A fixed axle carries a hub motor wheel in a fork. Heights are from the wheel's middle plane; angles from the fork slot's width direction.

- Fork: faces at ±52.5 mm, arms 8 mm, slots 10 mm, M12 x 1.25 nuts. Load 1,470 N a side, torque 24 N m.
- Wheel bearings: bore 15, from 32.5 to 43.5; bore 17, from -43.5 to -33.5, stopped inboard. Both slide on.
- Rotor bearings: bore 15, from -11 to 3, held both ways.
- Gear carrier: bore 15.02, from 23.5 to 32, stopped below; keyways 5 mm wide at 180° and 300°; 29 N m.
- Stator support: bore 18, from -22.5 to -13.5, pressed on from above against a stop.
- A 6.5 mm cable enters at the lower end, with an 8 mm spring guard. Its cores leave at 90°, between -33 and -25.
- 12,000 a year.

Everything but the lower bearing goes on from the top, so diameters grow downward as far as the collar: a 14.99 mm journal, an 18.03 mm press seat (knurled, though drawn plain), then 21 mm. The collar stops the support above and the bearing below. The step at -11 mm carries the rotor bearings. Two grooves of 14.4 mm diameter take snap rings, one over the rotor and one under the carrier.

Heat-treated 42CrMo4 bar is turned, knurled, milled, drilled and ground. The cable's bore is 7 mm and ends in a slanted 6.5 mm hole through the collar, the thickest place. The guard's seat, 8.1 mm by 6 mm, lies at the thread's outer end, beyond the nut.

The worst section is at the lower fork face: 12 mm, flats 10 mm apart, bore 7 mm. There 1,470 N × 14 mm over 127 mm³, the weaker way, gives 162 MPa in bending. If this end alone takes the 24 N m, the 1.5 mm walls at the flats also see about 119 MPa of shear: 262 MPa together, against a yield point of 750 MPa. Key seats are 3 mm deep, with their round ends beyond the square keys.

The model, in build123d:

```python
"""Axle. One unbroken journal guides the rotor, the carrier and the free bearing from the fork face to their places."""

from build123d import *

lead_in = 0.5  # chamfer on the journals' outer ends
drill_point = 0.3  # height of a 118 degree point, in diameters
free_bearing = (15, 35, 11, 20.5)  # 6202-2RS
cable_bearing = (17, 35, 10, 21.4)  # 6003-2RS
rotor_bearing = (15, 28, 7, 19.2)  # 6902-2Z
bearing_face_z = 43.5
journal_play = 0.01
axle_l, fork_w = 164, 105
thread_d = 12
flats_w = 10
centre_hole_d, centre_hole_depth = 4.2, 8
collar_d, collar_top_z = 21, -22.5
support_seat_d = 18
cable_bore_d, cable_bore_top_z = 7, -30.5
outlet_d, outlet_z, outlet_angle = 6.5, -32.3, 70  # the cable's slanted way out
snap_groove_d = 14.4
snap_groove_w = 1.3
snap_t = 1.2
key_w = 5
key_l = 8
key_seat_depth = 3
key_angles = (180, 300)  # two keys, in gaps between the planets, which pass them on their way in
shim_t = 0.5
support_press = 0.03  # over the seat's knurl, which isn't drawn
rotor_top_z = 5
carrier_z = 23.5
guard_seat_d, guard_seat_l = 8.1, 6  # the spring is bedded in the cable's sealant
collar_z = cable_bearing[2] - bearing_face_z
rotor_seat_l = 2 * rotor_bearing[2] + 2
rotor_bearing_z = rotor_top_z - rotor_seat_l
snap_groove_zs = (rotor_bearing_z + 2 * rotor_bearing[2], carrier_z - snap_t)
carrier_hub_l = bearing_face_z - free_bearing[2] - shim_t - carrier_z
key_z = carrier_z + carrier_hub_l / 2
ON_BASE = (Align.CENTER, Align.CENTER, Align.MIN)
HANGING = (Align.CENTER, Align.CENTER, Align.MAX)
outlet = Location((0, 0, outlet_z), (-outlet_angle, 0, 0))

end_z, fork_z, thread_r = axle_l / 2, fork_w / 2, thread_d / 2
free_r, cable_r = (free_bearing[0] - journal_play) / 2, (cable_bearing[0] - journal_play) / 2
seat_r, collar_r = (support_seat_d + support_press) / 2, collar_d / 2
with BuildPart() as axle:
    with BuildSketch(Plane.XZ):
        Polygon((0, -end_z), (thread_r - 1, -end_z), (thread_r, 1 - end_z), (thread_r, -fork_z), (cable_r - lead_in, -fork_z), (cable_r, lead_in - fork_z), (cable_r, collar_z),
                (collar_r, collar_z), (collar_r, collar_top_z), (seat_r, collar_top_z), (seat_r, rotor_bearing_z - 1), (seat_r - 0.3, rotor_bearing_z), (free_r, rotor_bearing_z),
                (free_r, fork_z - lead_in), (free_r - lead_in, fork_z), (thread_r, fork_z), (thread_r, end_z - 1), (thread_r - 1, end_z), (0, end_z), align=None)
        with Locations(*[(snap_groove_d / 2, z) for z in snap_groove_zs]):
            Rectangle(1, snap_groove_w, align=(Align.MIN, Align.MIN), mode=Mode.SUBTRACT)
    revolve(axis=Axis.Z)
    # flats for the fork's slots
    with Locations(*[(x * (flats_w + thread_d) / 2, 0, z * (fork_z + end_z) / 2) for x in (1, -1) for z in (1, -1)]):
        Box(thread_d, thread_d, end_z - fork_z, mode=Mode.SUBTRACT)
    with Locations((0, 0, end_z)):
        CounterSinkHole(centre_hole_d / 2, centre_hole_d / 2 + 0.4, centre_hole_depth, 60)
    # the cable's way
    with Locations((0, 0, -end_z)):
        Cylinder(cable_bore_d / 2, end_z + cable_bore_top_z, align=ON_BASE, mode=Mode.SUBTRACT)
        Cylinder(guard_seat_d / 2, guard_seat_l, align=ON_BASE, mode=Mode.SUBTRACT)
    with Locations((0, 0, cable_bore_top_z)):
        Cone(cable_bore_d / 2, 0, drill_point * cable_bore_d, align=ON_BASE, mode=Mode.SUBTRACT)
    with Locations(outlet):
        Cylinder(outlet_d / 2, collar_d, align=ON_BASE, mode=Mode.SUBTRACT)
        Cone(0, outlet_d / 2, drill_point * outlet_d, align=HANGING, mode=Mode.SUBTRACT)
    # the keys' seats
    for angle in key_angles:
        with BuildSketch(Plane.YZ.rotated((0, 0, angle)).offset(free_bearing[0] / 2 - key_seat_depth)), Locations((0, key_z)):
            SlotCenterToCenter(key_l, key_w, rotation=90)
        extrude(amount=key_w, mode=Mode.SUBTRACT)

result = axle.part
```
